Gloved hands squeeze and pull two of these to work a clamp for hot welding moulds, so 2,000 are needed a year. Each covers the last 143 mm of a knurled steel tube, 20 mm in outside diameter with an open end; measure from that end. A 3 mm vent hole in the tube's side, 139 mm from the end, lets trapped air out during fitting. The grip must never slide or turn on the tube under a 150 N squeeze or a pull along the handle. The mould, at about 120 C, stands roughly 140 mm beyond the covered length when the clamp is shut. The tool is used outdoors and gets dropped. There is money for one special tool.

A tight elastic sleeve holds on a knurl without glue, so I choose TPU, injection moulded over a core. The bore tapers from 19.9 mm at the mouth to 18.9 mm at its floor. That gives the core its draft and still leaves the grip tight on the 20 mm tube all along.

The outside grows from 25 mm to 33 mm toward the free end, which keeps a pulling hand from slipping off. A 29 mm collar, 8 mm long, stops the hand on the hot side. Four flutes give a wet glove some hold against turning. They deepen to 2.8 mm near the free end, where the wall is thickest, and leave about 3.8 mm of it.

The whole grip is 148 mm long. The tube bottoms in the bore, under an end wall of 5 mm, which a shallow dimple thins to 4 mm. The gate sits in this dimple, so its cut-off mark is level with the end face and does not stand out into the palm.

The model, in FreeCAD:

```python
"""Grip. The mouth is at z = 0."""

import FreeCAD as App
import Part
from FreeCAD import Vector
import math

GRIP_FLOOR = 5
BORE_MOUTH_D, BORE_FLOOR_D = 19.9, 18.9  # the grip's bore has draft, and is tight on the shank all along
GRIP_L, GRIP_NECK_D, GRIP_END_D, GRIP_END_R = 148, 25, 33, 4
GRIP_RIM_D, GRIP_RIM_L, GRIP_RIM_R, DIMPLE_D, DIMPLE_H, PIP_D = 29, 8, 1.5, 18, 1, 4
FLUTE_R, FLUTE_DEPTH, FLUTE_FROM, FLUTE_TO = 8, 2.8, 15, 135
FLUTES = 4

neck, rim, end, dimple = GRIP_NECK_D / 2, GRIP_RIM_D / 2, GRIP_END_D / 2, DIMPLE_D / 2
floor = GRIP_L - GRIP_FLOOR
taper = (end - neck) / (GRIP_L - GRIP_RIM_L)
lean = math.degrees(taper - FLUTE_DEPTH / (FLUTE_TO - FLUTE_FROM))


def circles(shape, radius):
    return [e for e in shape.Edges if isinstance(e.Curve, Part.Circle) and abs(e.Curve.Radius - radius) < 0.01]


flute_l = FLUTE_TO - GRIP_RIM_L - GRIP_RIM_R
flute = Part.makeCylinder(FLUTE_R, flute_l, Vector(0, 0, -flute_l))
flute = flute.fuse(Part.makeSphere(FLUTE_R, Vector(0, 0, 0), Vector(0, 0, 1), 0, 90, 360))
flute = flute.rotated(Vector(0, 0, 0), Vector(0, 1, 0), lean)
flute = flute.translated(Vector(neck + taper * (FLUTE_TO - GRIP_RIM_L) - FLUTE_DEPTH + FLUTE_R, 0, FLUTE_TO))
flutes = [flute.rotated(Vector(0, 0, 0), Vector(0, 0, 1), (180 + 360 * i) / FLUTES) for i in range(FLUTES)]

profile = [(BORE_MOUTH_D / 2, 0), (rim, 0), (rim, GRIP_RIM_L), (neck, GRIP_RIM_L), (end, GRIP_L), (dimple, GRIP_L),
           (dimple - DIMPLE_H, GRIP_L - DIMPLE_H), (0, GRIP_L - DIMPLE_H), (0, floor), (BORE_FLOOR_D / 2, floor)]
points = [Vector(x, 0, z) for x, z in profile]
grip = Part.Face(Part.makePolygon(points + points[:1])).revolve(Vector(0, 0, 0), Vector(0, 0, 1), 360)
grip = grip.makeFillet(GRIP_END_R, circles(grip, end))
grip = grip.makeFillet(GRIP_RIM_R, circles(grip, rim))

pip = Part.makeCylinder(PIP_D / 2, DIMPLE_H, Vector(0, 0, GRIP_L - DIMPLE_H))  # where the sprue is cut off

result = grip.fuse(pip).cut(flutes)
Part.show(result)
```
